A robotic mower's cutting deck hangs on two parallel links. The upper one is also the lever by which the deck is raised.

Datum: the chassis pivot, with y along the link toward the deck, in mm.

- Chassis pivot: 8 mm pin at y = 0.
- Deck pivot: 8 mm pin at y = 149.9, between cheeks 45 apart.
- Lifter: a block 33 wide, above a nut 24 across, stands within the link's width. It moves straight up and down, 68 from the chassis pivot measured level. Its two 4 mm pins point sideways and raise the link.
- The link tilts from 22° below level to 9° above.
- Load: if the deck jams, the lifter pushes with 450 N.
- Wet grass and grit, no lubrication.

Yearly need: 3,000.

The lifter moves in a straight line while the link swings, so its pins can't sit in round holes. Along the link their distance from the pivot grows from 68 mm when level to 68/cos 22° = 73 mm at full tilt. I give each side wall a slot in which a pin's centre can run from 67 to 75 mm.

The link is a frame 42.8 mm wide and 16 mm high, with side walls of 4.2 mm. The lifter and its nut stand in the long middle opening, and cross ribs tie the walls on either side of it.

With the deck jammed, 450 N bends the frame at the slots by 450 × 68 × 82/150 = 16.7 N·m. Two walls, less the 4.2 mm slots, give about 2,800 mm⁴, so about 48 MPa. Glass-filled nylon stands that and runs on steel pins without grease.

It is moulded, and a slot is then milled in each side wall. The pivot holes are drilled afterwards to 8.2 mm, so both walls line up.

The part in build123d (millimetres):

```python
"""Upper link."""

import math
from functools import cache
from build123d import *

DRAFT = 1
PIN_D = 8
LINK_Y = 388
LINK_REACH = 149
LINK_DROP = 16
LINK_HALF = 22
LINK_EYE = 8
LIFTER_PIN = 4
LIFT_Y = 320
UP = Vector(0, 0, 1)
CUT_OUT, KEEP, ASIDE = Mode.SUBTRACT, Mode.INTERSECT, Mode.PRIVATE


def tan(degrees):
    return math.tan(math.radians(degrees))


def rect(x0, x1, y0, y1, r=0):
    return [(x0, y0, r), (x1, y0, r), (x1, y1, r), (x0, y1, r)]


def outline(points, z=0, inset=0):
    """A closed wire through corners (x, y, radius), moved inward by inset."""
    corners = [Vector(p[0], p[1], z) for p in points]
    turn = math.copysign(1, sum(a.cross(b).Z for a, b in zip(corners, corners[1:] + corners[:1])))
    arcs = []
    for k, p in enumerate(corners):
        a, b = (p - corners[k - 1]).normalized(), (corners[(k + 1) % len(corners)] - p).normalized()
        p += UP.cross(a + b) * (turn * inset / (1 + a.dot(b)))
        r = points[k][2] if len(points[k]) > 2 else 0
        if r:
            r, half = max(r - math.copysign(1, a.cross(b).Z * turn) * inset, 0.4), math.radians(a.get_angle(b)) / 2
            arcs.append([p - a * r * math.tan(half), p + (b - a).normalized() * r * (1 / math.cos(half) - 1), p + b * r * math.tan(half)])
        else:
            arcs.append([p])
    edges = []
    for arc, after in zip(arcs, arcs[1:] + arcs[:1]):
        edges += [Edge.make_three_point_arc(*arc)] if len(arc) > 1 else []
        edges.append(Edge.make_line(arc[-1], after[0]))
    return Wire(edges)


def stack(*wires):
    """A loft through outlines, straight from each to the next."""
    return loft([Face(wire) for wire in wires], ruled=True, clean=False, mode=ASIDE).solid()


def prism(points, z0, z1, draft=DRAFT, inset=0):
    """The outline at z0, leaning in by draft on its way to z1."""
    if not draft:
        return extrude(Face(outline(points, z0, inset)), amount=z1 - z0, dir=UP, clean=False, mode=ASIDE).solid()
    return stack(outline(points, z0, inset), outline(points, z1, inset + abs(z1 - z0) * tan(draft)))


def block(x0, x1, y0, y1, z0, z1, r=0, draft=0):
    return prism(rect(x0, x1, y0, y1, r), z0, z1, draft)


def along_x(points, x0, x1, draft=0):
    """A side outline (y, z) from x0 to x1."""
    return Plane.YZ.location * prism(points, x0, x1, draft)


def rod(start, end, d):
    way = Vector(end) - Vector(start)
    return Solid.make_cylinder(d / 2, way.length, Plane(start, z_dir=way))


def solid(*adds, less=()):
    """A plain piece: bodies joined, then others cut out."""
    with BuildPart() as piece:
        add(list(adds))
        if less:
            add(list(less), mode=CUT_OUT)
    return piece.part


def drilled(part, holes):
    with BuildPart() as piece:
        add(part)
        add([rod(Vector(at) - Vector(way), Vector(at) + Vector(way) * depth, d) for at, way, d, depth in holes], mode=CUT_OUT)
    return piece.part


LINK_LENGTH = math.hypot(LINK_REACH, LINK_DROP)


def link_side():
    """Both links from the side, with the chassis pivot at the origin and the tip toward -y."""
    return along_x([(-LINK_LENGTH - LINK_EYE - 2, -LINK_EYE), (LINK_EYE + 2, -LINK_EYE), (LINK_EYE + 2, LINK_EYE, 9), (-LINK_LENGTH - LINK_EYE - 2, LINK_EYE, 9)], -150, 150)


@cache
def make_upper_link_moulding():
    tip, half = -LINK_LENGTH - LINK_EYE, LINK_HALF - 0.6
    with BuildPart() as link:
        add(block(-half, half, tip, LINK_EYE, -LINK_EYE, LINK_EYE, 2, DRAFT))
        add(link_side(), mode=KEEP)
        add([block(-half + 4.2, half - 4.2, y0, y1, -LINK_EYE - 1, LINK_EYE + 1, 2, DRAFT) for y0, y1 in ((tip + 16, -104), (-100, -32), (-28, -8))]
            + [block(-half + 4.2, half - 4.2, y0, y1, -LINK_EYE - 1, LINK_EYE - 2.5, 2, DRAFT) for y0, y1 in ((tip + 4.5, tip + 13), (-5, 4))], mode=CUT_OUT)
    return link.part


def link_slot(s, reach=LINK_HALF):
    """The lifter's pin runs in it."""
    near, r = LIFT_Y - LINK_Y, LIFTER_PIN / 2 + 0.1
    return along_x(rect(near - 7 - r, near + 1 + r, -r, r, r - 0.01), s * (LINK_HALF - 5.4), s * reach)


def link_holes(pivot_half):
    return [((s * half, y, 0), (-s, 0, 0), PIN_D + 0.2, LINK_HALF + 3) for half, y in ((pivot_half, 0), (LINK_HALF, -LINK_LENGTH)) for s in (1, -1)]


@cache
def make_upper_link():
    return solid(drilled(make_upper_link_moulding(), link_holes(LINK_HALF)), less=[link_slot(s) for s in (1, -1)])


result = make_upper_link()
```
